Users of a foot pump want to see when the tyre has reached its pressure. This pointer sits on the gauge's window; they turn it to the wanted value beforehand.

- Window: 1.5 mm thick, with a 3 mm hole at the gauge's centre.
- The outer scale runs from 15.5 to 19 mm radius.
- The case's rim surrounds the window at 22.7 mm radius and stands 1.5 mm above it.
- Under the window, the gauge hand's hub begins 2.8 mm down.
- A rubber ring, 4 mm bore and 1 mm cord, is supplied for friction.
- It must turn by finger, stay put while the pump shakes, and never come off.
- It must stand out from a black hand on a white dial.

Quantity: 200,000 a year.

Holding its place is the main task, so the pointer is built round the rubber ring. Its pin, 2.8 mm thick, passes through the window and is heat staked into a 4.4 mm head below. The staking leaves 0.8 mm between hub and window, which squeezes the 1 mm ring by 20 percent. That gives steady friction, and the head keeps the pointer on. The head is 0.6 mm high, so 2.2 mm remain above the gauge hand.

The hub is 9 mm across and 2.2 mm high for a fingertip. The pointer narrows to 0.8 mm and ends at 18 mm radius, well into the scale and clear of the rim.

It is moulded in red PP, which stakes easily. The pin is moulded straight, with spare length for the head.

The model, in OpenSCAD:

```openscad
// Marker. The red pointer, set by finger. Its pin is heat staked under the lens, and squeezes an O-ring 4 x 1 that holds it.

$fn = 96;

LENS_T = 1.5;
MARKER_PIN = 3;
MARKER_HUB = 9;
MARKER_LIFT = 0.8;

staked = true;

pin = MARKER_PIN / 2 - 0.1;
under = -LENS_T - MARKER_LIFT;
tip = staked
    ? [[pin + 0.8, under], [pin + 0.8, under - 0.6], [0, under - 0.6]]
    : [[pin - 0.1, under - 1.6], [0, under - 1.6]];

hub_top = 2.2;
hub_shoulder = 1.2;
hub_inset = 0.3;
hub_fillet = 0.6;

module hub() {
    // The fillet turns from the flat top into the sloped side.
    turn = atan2(hub_top - hub_shoulder, hub_inset);
    arc_x = MARKER_HUB / 2 - hub_inset - hub_fillet * tan(turn / 2);
    arc_z = hub_top - hub_fillet;
    steps = 16;

    rotate_extrude()
        polygon([
            [0, hub_top],
            for (i = [0 : steps])
                let (a = 90 - turn * i / steps)
                [arc_x + hub_fillet * cos(a), arc_z + hub_fillet * sin(a)],
            [MARKER_HUB / 2, hub_shoulder],
            [MARKER_HUB / 2, 0],
            [pin, 0],
            [pin, under],
            each tip
        ]);
}

module pointer() {
    linear_extrude(1.2)
        polygon([[0, -2], [18, -0.4], [18, 0.4], [0, 2]]);
}

module marker() {
    union() {
        hub();
        pointer();
    }
}

marker();
```
